- A drive bar ends in a ball bearing, 15 x 32 x 9, at the back of a robot's gear case. This piece holds the bearing's outer ring in place and keeps the grease in.
- Bore: 32 mm, open at the case's outer face (datum 0). The bearing fills it from 10 to 19, against a shoulder.
- The bar and its circlip stand out of the bearing by 3.2 mm, toward the outer face. They turn, and so does the inner ring; the outer ring begins at 26.5 mm diameter.
- Two motor flanges, bolted on the outer face, overlap the bore's edge, both on the same half: they end 2.9 mm short of its axis.
- Axial push from the bar: up to 800 N.
- Grease inside, workshop air outside.
- Needed: 400 a year.

The motor flanges already overlap the bore's edge, so the piece needs no screws of its own. A plain disc, 10 mm long, fills the space between them and the bearing. They bear on one half of it only, so a hard push can tip it until its 0.1 mm of play in the bore is taken up. Its free edge then gives by about 0.2 mm, but it can't come out.

It is 31.9 mm in diameter and slides in by hand. A pocket of 27 mm, 4 deep, leaves a rim that touches only the outer ring; the bar's end keeps 0.8 mm of clearance. Inside its chamfer the rim carries 800 N on 177 mm², or 4.5 MPa, so aluminium 6061 is ample and needs no coating here.

A groove for an O-ring with a 2 mm cord lies 3.5 mm from the outer face. Its floor is 29 mm in diameter, which leaves 1.5 mm for the cord: 25% squeeze. The whole piece is turned from bar.

The part in CadQuery (millimetres):

```python
"""Bearing plug. Its outer face, the brief's datum 0, lies at z = 128; z rises toward the bearing."""

import cadquery as cq

EDGE = 0.5
EASY = 0.1
GROOVES = {1.5: (1.15, 2), 2: (1.5, 2.7), 3: (2.3, 4)}  # cord of an O-ring: depth and width of its groove, for 23 to 25% of squeeze

BAR_BEARING_OUTSIDE, BAR_BEARING_WIDTH = 32, 9  # BEARING 6002
WRIST_MOTOR_SEAT = 128
CASE_REAR = 150
BAR_SHOULDER = CASE_REAR - 3  # the twist bar's bearing lies between this lip and a plug that the motors' flanges hold down
BAR_CLIP_AT, PLUG_RING = BAR_SHOULDER - BAR_BEARING_WIDTH, WRIST_MOTOR_SEAT + 3.5

plug_d = BAR_BEARING_OUTSIDE - EASY
depth, width = GROOVES[2]

groove = (
    cq.Workplane("XY", origin=(0, 0, PLUG_RING - width / 2))
    .circle(plug_d / 2 + 1)
    .circle(BAR_BEARING_OUTSIDE / 2 - depth)
    .extrude(width)
)

result = (
    cq.Workplane("XY", origin=(0, 0, WRIST_MOTOR_SEAT))
    .circle(plug_d / 2)
    .extrude(BAR_CLIP_AT - WRIST_MOTOR_SEAT)
    .cut(groove)
    # each outer edge chamfered
    .edges(cq.selectors.RadiusNthSelector(-1))
    .chamfer(EDGE)
    # recess on the bearing's side
    .faces(">Z")
    .workplane(origin=(0, 0, BAR_CLIP_AT))
    .hole(27, 4)
)
```
